A robot's elbow joint sits to one side of the joint below it, so that the arm can fold. The part wanted here bridges that offset. Build quantity is two a year.

Origin: the elbow's axis is Z, and its module's flange rests on z = 0.

- Module: flange 101 mm across, body 85 mm across passing toward -Z, six M4 screws on a 93 mm circle, the first on X, reaching 6 mm past z = 0.
- Lower hub: 90 mm across; its axis is parallel to Y at x = -82.5, z = 24; its top is at y = -76. A lug on it has a flat face on z = 0, from x = -110.5 to -54.5, with M6 threads at (-99.5, -69), (-65.5, -69) and (-82.5, -60).
- Covers: three M3 screws at z = -4, square to a line that runs from the elbow's axis down toward -X at 37°. Two meet faces 14 mm above it, 66 and 96 mm along; one meets a face 24 mm below it, 66 mm along.
- Load: 130 N m about either axis.

Both seats lie in one plane, so the offset can be bridged by a cranked plate. It is milled from 18 mm of 6061-T6 on both sides; the three cover threads are drilled into its edges in a jig.

The ring is 101 mm across with an 85.1 mm bore and six M4 threads. From it a straight tail runs down at 37° to a foot 51 mm wide over the lug. The cover faces set the tail's width at 38 mm.

The tail is the weak section. When the elbow stops hard, 130 N m bends it edgewise at 35 MPa where the cover threads weaken it (130 / 3.7 cm³). When the lower joint stops, the tail bends flatwise. Even if it took all 130 N m that way, it would see about 70 MPa, a quarter of yield.

The foot's end stands on the hub, which helps the three M6 screws against turning. Their heads are sunk 6.5 mm. Inside corners have 6.5 mm fillets, for the cutter and for strength.

The model, in build123d:

```python
"""Elbow frame."""

import math
from functools import cache
from types import SimpleNamespace as Sizes
from build123d import *

ELBOW_OFFSET = 82.5
OUTPUT_FACE = (-184, 16, -86, 16, -219, 5, 58)  # of the arm's seven joints, each along its own axis; the third is the lower joint's, from the height of the elbow's axis
LARGE = Sizes(name="Large", d=85, gear_d=85, post_circle=76, flange_d=101, hub_d=90, count=6, turn=0,
              link=Sizes(m=5, circle=75, length=12), centre=Sizes(m=5, circle=34, length=30, count=8), stack=Sizes(m=4, circle=75, length=40, seat=15), mount=Sizes(m=4, circle=93, length=20),
              ring_hub=46, ring_rim=64, spoke=9, race=62, bore=20, cup=63, cup_boss=44, pilot=66,
              ring=10, bearing=28, boss=31, clamp=37, gear=38, teeth=46, housing=48, stator=58.5, stator_end=81, plate=82, housing_end=84, plate_rim=87, plate_end=92, board=100, tube_end=108, floor=111, bottom=122,
              stator_d=69, rotor_d=41, shaft_d=20, shaft_bore=15.5, shaft_middle=23, tube_d=14, ball=(20, 23.8, 32, 7), seal=(26, 4), nose_seal=(18, 24, 3),
              plate_boss=68, magnet_d=14, magnet_at=26, star_r=29, star_seat=18, disc_spring=(28, 460), lead_d=4, lead_at=31.2,
              loop_at=20, plug_at=28, bus_plug=(20, -8), gauge_plug=22,
              seat=Sizes(m=6, across=(-22, 0, 22), off=26, dowel=(5, 16), dowels=((-11, 26), (11, 26))), window=(66, 22), hub_t=10, lug=Sizes(m=6, half=28, inner=10, face=24, top=33, spots=((-17, 17), (17, 17), (0, 26))))
LEAD_IN = 0.5
WEB_T = 18
TAIL_ANGLE, TAIL_ABOVE, TAIL_BELOW = 37, 14, 24  # the elbow frames' tail
ELBOW_STAYS = [(66, TAIL_ABOVE), (96, TAIL_ABOVE), (66, -TAIL_BELOW)]
ELBOW_STAY_Y = 28
SCREWS = {2: (0.4, 3.8, 1.5, 2.4, 4.3), 3: (0.5, 5.5, 2.5, 3.4, 6), 4: (0.7, 7, 3, 4.5, 7.6), 5: (0.8, 8.5, 4, 5.5, 9.5), 6: (1, 10, 5, 6.6, 11), 8: (1.25, 13, 6, 9, 14)}


def polar(r, angle, about=(0, 0)):
    return (about[0] + r * math.cos(math.radians(angle)), about[1] + r * math.sin(math.radians(angle)))


def circle_of(d, count, turn=0, about=(0, 0)):
    return [polar(d / 2, turn + 360 * k / count, about) for k in range(count)]


def bolts(size, which, turn=0):
    """A bolt circle of a joint module."""
    return circle_of(which.circle, size.count, size.turn + turn)


def facing(origin, z, x=None):
    """The place at origin whose Z points along z."""
    return Location(Plane(origin, x_dir=x or ((0, 1, 0) if abs(Vector(z).normalized().X) > 0.9 else Vector(0, 1, 0).cross(Vector(z)) if abs(Vector(z).normalized().Y) < 0.9 else (1, 0, 0)), z_dir=z))


def up(z, spots=((0, 0),)):
    return [Pos(x, y, z) for x, y in spots]


def down(z, spots=((0, 0),)):
    return [Pos(x, y, z) * Rot(180, 0, 0) for x, y in spots]


def turn(profile, mode=Mode.ADD, at=Location()):
    """Revolves corners (diameter, z[, chamfer]) about Z."""
    corners, points = [Vector(c[0] / 2, c[1]) for c in profile], []
    for k, (corner, given) in enumerate(zip(corners, profile)):
        beside = (corners[k - 1], corners[(k + 1) % len(corners)])
        points += [corner + (other - corner).normalized() * given[2] for other in beside] if len(given) > 2 else [corner]
    with BuildSketch(Plane(at * Rot(90, 0, 0))) as section:
        Polygon(*points, align=None)
    revolve(section.sketch, Axis(at), mode=mode)


@cache
def cutter(profile):
    with BuildPart() as tool:
        turn(profile)
    return tool.part


def sink(places, *steps, point=False, mode=Mode.SUBTRACT):
    """Holes along -Z of each place, in steps (diameter, depth); point: the last ends in a drill's cone."""
    profile, last = [(0, 0)], 0
    for d, depth in steps:
        profile, last = profile + [(d, -last), (d, -depth)], depth
    with Locations(*places):
        add(cutter((*profile, (0, -last - point * 0.3 * steps[-1][0]))), mode=mode)


def bore(place, d, depth):
    """A bore that fits, along -Z of its place, with a lead-in."""
    turn([(0, 0), (d + 2 * LEAD_IN, 0), (d, -LEAD_IN), (d, -depth), (0, -depth)], Mode.SUBTRACT, place)


def clear(places, m, depth, head=0):
    """Clearance holes for screws, counterbored so deep for their heads."""
    sink(places, *([(SCREWS[m][4], head)] if head else []), (SCREWS[m][3], depth))


def tap(places, m, depth, blind=True):
    """Tapped holes; a blind one is drilled three pitches deeper."""
    pitch = SCREWS[m][0]
    sink(places, (m, depth), *([(m - pitch, depth + 3 * pitch)] if blind else []), point=blind)


def module_seat(s, thickness):
    """The bore and the threads by which a frame carries a module's flange."""
    bore(Location(), s.d + 0.1, thickness)
    tap(up(0, bolts(s, s.mount)), s.mount.m, thickness, blind=False)


def ring_and_web(centre, d, web, blend):
    with BuildSketch() as plan:
        Polygon(*web, align=None)
        with Locations(centre):
            Circle(d / 2)
        fillet([v for v in plan.vertices() if abs(math.dist((v.X, v.Y), centre) - d / 2) < 0.01 and len([e for e in plan.edges().filter_by(GeomType.LINE) if e.distance_to(v) < 0.01])], blend)
    return plan.sketch


def tail_edge(off, x):
    """The height of an edge of the elbow frames' tail at x, both from the elbow's axis."""
    return x * math.tan(math.radians(TAIL_ANGLE)) + off / math.cos(math.radians(TAIL_ANGLE))


def tail_stays(z, flip=1):
    return [facing((x, flip * y, z), (nx, flip * ny, 0)) for along, off in ELBOW_STAYS
            for (x, y), (nx, ny) in [(polar(off, TAIL_ANGLE + 90, polar(-along, TAIL_ANGLE)), polar(math.copysign(1, off), TAIL_ANGLE + 90))]]


s, foot = LARGE, OUTPUT_FACE[2] + LARGE.hub_t
back, front = -ELBOW_OFFSET - 24, -ELBOW_OFFSET + 27
web = [(back, foot), (front, foot), (front, tail_edge(-TAIL_BELOW, front)), (0, tail_edge(-TAIL_BELOW, 0)), (0, tail_edge(TAIL_ABOVE, 0)), (back, tail_edge(TAIL_ABOVE, back))]
with BuildPart() as frame:
    with BuildSketch() as plan:
        add(ring_and_web((0, 0), s.flange_d, web, 6.5))
        fillet([v for v in plan.vertices() if abs(v.X - front) < 0.01 and v.Y > foot + 1], 6.5)
    extrude(amount=WEB_T, dir=(0, 0, -1))
    module_seat(s, WEB_T)
    clear(down(-WEB_T, [(x - ELBOW_OFFSET, OUTPUT_FACE[2] + z) for x, z in s.lug.spots]), s.lug.m, WEB_T, head=6.5)
    tap(tail_stays(s.lug.face - ELBOW_STAY_Y), 3, 8)

result = frame.part
```
